- Main body of a 2U telecom power unit. It carries everything inside and hangs in a 450 mm rack opening by two ears.
- Datum: x forward from the rear face, y from the centre line, z up from the underside.
- Rear panel (x 0 to 1.2) and front panel (from x 310): M3 screws near the corners, and one more at the rear at y -15, z 6.5. A plug-in's M3 thumb screw lands at y 212.5, z 22.
- Five bay walls, 1 mm thick, at y -207, -101, 5, 111, 207; 12 mm tabs at x 88, 183, 278.
- Circuit board: underside z 8, M3 points at x 15 and 54, y -200, -101, 5, 111, 196.
- Deck: M3 through the sides at x 172 and 266, z 49.
- Ears: M4 at x 281 and 300, z 14 and 74; 64 N and 10 N·m each.
- Three units slide in from the front between the first four walls. Each has a groove 4 wide and 6 high underneath, 44 mm to the -y side of its middle. Inverted units must be stopped.
- Cover underside: z 86.8. Earth lead needed.
- 2,000 a year.

The base must be open at front, rear and top, yet give panels, deck, ears and circuit board a fixing. I fold floor and side walls as one U from 1.2 mm DC01, punched flat and powder coated after the bay walls are welded in.

- The walls are 440 mm apart outside, which leaves 5 mm a side for the ears.
- Narrow flanges at the front corners and small tabs at the rear take the panels on tapped collars. A collar gives M3 2.4 mm of thread where the sheet alone gives 1.2. The floor turns up 11.5 mm at the rear for that panel's lower screws; its front edge stays flat so that units slide in.
- Slots of 13 x 1.5 mm take the bay walls' tabs with 0.5 mm free at each end and 0.25 mm at each face.
- A key 5 mm high is lanced from the floor in each unit's bay. It passes the groove with 1.4 mm each side and stops an inverted unit 6 mm in.
- Holes for clinched parts serve board, ears, thumb screw and earth. Three bridges in each wall are for cable ties.

CAD program (FreeCAD, mm):

```python
"""Base."""

import FreeCAD as App
import Part
from FreeCAD import Vector

DEPTH, WIDTH, HEIGHT = 310, 440, 88
T, THIN = 1.2, 1  # sheet of the base, bent at a radius of its thickness except at the keys, and of the flat bay walls
SIDE, TOP = WIDTH / 2, HEIGHT - T
BEND = 2 * T  # outside radius
RELIEF, RELIEF_DEPTH = 1.5, 3
FLOOR_FLANGE = 11.5
SIDE_FLANGE = 12.4
TAB_Z = (73.5, 84)  # the side walls' rear tabs
CORNER_Y = 212.5  # screws in the side walls' flanges
SINK_D, SINK_HOLE, COLLAR = 5, 3.3, 1.2  # small-head M3 countersink, and the height of a tapped collar
M3_SHANK = 4.2
M4_SHANK = 5.4
BRIDGES, BRIDGE = [(56, 40), (126.5, 63.5), (224, 63.5)], (15, 3, 2.7)  # cable-tie bridges: x, z; length, width, height
EAR_SCREW_X = (281, 300)
EAR_SCREW_Z = (14, 74)
BAY_PITCH = 106
PARTITION_Y = [-207 + BAY_PITCH * k for k in range(4)] + [207]
BAY_Y = [y + BAY_PITCH / 2 for y in PARTITION_Y[:3]]
TONGUE_X = (88, 183, 278)
TONGUE_L = 12
TONGUE_PLAY = 0.5
LANCE_X, LANCE_Y, LANCE_L, LANCE_H = 298, -44, 12, 5  # a key in each bay's floor stops a unit that is upside down
PLANE_HOLES = [(x, y) for x in (15, 54) for y in (-200, -101, 5, 111, 196)]
STUD_D = 5
FLOOR_STUD = (40, -212)
LOCK_Z = 22

REAR_POINTS = [(y, 6.5) for y in (-CORNER_Y, -15, CORNER_Y)] + [(y, 79) for y in (-CORNER_Y, CORNER_Y)]
DECK_POINTS = [(172, 49), (266, 49)]
EAR_POINTS = [(x, z) for x in EAR_SCREW_X for z in EAR_SCREW_Z]
FRONT_POINTS = [(y, z) for y in (-CORNER_Y, CORNER_Y) for z in (51, 77)]


def block(x, y, z):
    """A box between three pairs of limits."""
    return Part.makeBox(x[1] - x[0], y[1] - y[0], z[1] - z[0], Vector(x[0], y[0], z[0]))


def span(width, middle=0):
    return middle - width / 2, middle + width / 2


def bent(points, along, t=T, radius=None):
    """A strip with square bends whose middle line runs through the points, extruded along a vector."""
    r = (radius or t) + t / 2
    normal = Vector(along).normalize()
    edges = []
    # along one side of the sheet, and back along the other
    for path in (points, points[::-1]):
        ways = [(b - a).normalize() for a, b in zip(path, path[1:])]
        sides = [normal.cross(w) * (t / 2) for w in ways]
        here = path[0] + sides[0]
        edges.append(Part.LineSegment(path[0] - sides[0], here).toShape())
        for k, corner in enumerate(path[1:-1]):
            a = corner - ways[k] * r + sides[k]
            b = corner + ways[k + 1] * r + sides[k + 1]
            centre = corner + (ways[k + 1] - ways[k]) * r
            middle = centre + (ways[k] - ways[k + 1]).normalize() * (a - centre).Length
            edges.append(Part.LineSegment(here, a).toShape())
            edges.append(Part.Arc(a, middle, b).toShape())
            here = b
        edges.append(Part.LineSegment(here, path[-1] + sides[-1]).toShape())
    return Part.Face(Part.Wire(edges)).extrude(along)


def collars(body, x, points):
    """Extruded collars, tapped M3, in the sheet that lies behind the one in which the screw is sunk."""
    seats = [Vector(x, y, z) for y, z in points]
    along = Vector(1, 0, 0)
    body = body.fuse([Part.makeCylinder((3 + T) / 2, T + COLLAR, p, along) for p in seats])
    return body.cut([Part.makeCylinder(1.5, T + COLLAR, p, along) for p in seats])


def bridge(x, y, z):
    """The trapezoid of a cable-tie bridge, on both side walls."""
    length, width, rise = BRIDGE
    outline = [(-length / 2, 0), (length / 2, 0), (length / 2 - rise, -rise), (rise - length / 2, -rise)]
    points = [Vector(x + u, y + v, z - width / 2) for u, v in outline]
    solid = Part.Face(Part.makePolygon(points + points[:1])).extrude(Vector(0, 0, width))
    return [solid, solid.mirror(Vector(0, 0, 0), Vector(0, 1, 0))]


wall, flange_end = SIDE - T / 2, SIDE - SIDE_FLANGE
floor_half = SIDE - BEND - RELIEF

base = bent(
    [Vector(T, -wall, TOP), Vector(T, -wall, T / 2), Vector(T, wall, T / 2), Vector(T, wall, TOP)],
    Vector(DEPTH - BEND - T, 0, 0),
)
base = base.fuse(block((DEPTH - BEND, DEPTH), span(2 * flange_end - 2 * RELIEF), (0, T)))
base = base.cut(block((T, T + RELIEF_DEPTH), span(2 * (SIDE - BEND)), (0, T)))
base = base.fuse(
    bent(
        [
            Vector(1.5 * T, -floor_half, FLOOR_FLANGE),
            Vector(1.5 * T, -floor_half, T / 2),
            Vector(FLOOR_FLANGE, -floor_half, T / 2),
        ],
        Vector(0, 2 * floor_half, 0),
    )
)
base = base.cut(block((T, T + RELIEF_DEPTH), span(WIDTH), (TAB_Z[0] - RELIEF, TOP)))

for s in (-1, 1):
    base = base.fuse(
        bent(
            [
                Vector(1.5 * T, s * flange_end, TAB_Z[0]),
                Vector(1.5 * T, s * wall, TAB_Z[0]),
                Vector(SIDE_FLANGE, s * wall, TAB_Z[0]),
            ],
            Vector(0, 0, TAB_Z[1] - TAB_Z[0]),
        )
    )
    x, foot = DEPTH - T / 2, BEND + RELIEF  # front flanges
    base = base.fuse(
        bent(
            [
                Vector(x, s * flange_end, foot),
                Vector(x, s * wall, foot),
                Vector(x - SIDE_FLANGE, s * wall, foot),
            ],
            Vector(0, 0, TAB_Z[1] - foot),
        )
    )

# Cable-tie bridges, pushed out of the back of the sheet
for x, z in BRIDGES:
    base = base.fuse(bridge(x, SIDE - T, z)).cut(bridge(x, SIDE, z))

base = collars(base, T, REAR_POINTS)
base = collars(base, DEPTH - T - COLLAR, FRONT_POINTS)
base = base.cut(Part.makeCylinder(M3_SHANK / 2, T, Vector(DEPTH - T, CORNER_Y, LOCK_Z), Vector(1, 0, 0)))

for s in (-1, 1):
    inward = Vector(0, -s, 0)
    for x, z in DECK_POINTS:
        seat = Vector(x, s * SIDE, z)
        base = base.cut(Part.makeCylinder(SINK_HOLE / 2, T, seat, inward))
        base = base.cut(Part.makeCone(SINK_D / 2, 0, SINK_D / 2, seat, inward))

holes = [Part.makeCylinder(M4_SHANK / 2, WIDTH, Vector(x, -SIDE, z), Vector(0, 1, 0)) for x, z in EAR_POINTS]
holes += [Part.makeCylinder(M3_SHANK / 2, T, Vector(x, y, 0)) for x, y in PLANE_HOLES]
holes.append(Part.makeCylinder(STUD_D / 2, T, Vector(*FLOOR_STUD, 0)))
holes += [
    block(span(TONGUE_L + 2 * TONGUE_PLAY, x), span(THIN + TONGUE_PLAY, y), (0, T))
    for x in TONGUE_X
    for y in PARTITION_Y
]
base = base.cut(holes)

for root in (y + LANCE_Y for y in BAY_Y):  # keys, lanced up from the floor
    x = LANCE_X - LANCE_L / 2
    base = base.cut(block(span(LANCE_L, LANCE_X), (root - T / 2, root + LANCE_H + T / 2), (0, T)))
    base = base.fuse(
        bent(
            [Vector(x, root - 2 * T, T / 2), Vector(x, root, T / 2), Vector(x, root, T + LANCE_H)],
            Vector(LANCE_L, 0, 0),
            T,
            T / 4,
        )
    )

result = base.removeSplitter()
Part.show(result)
```
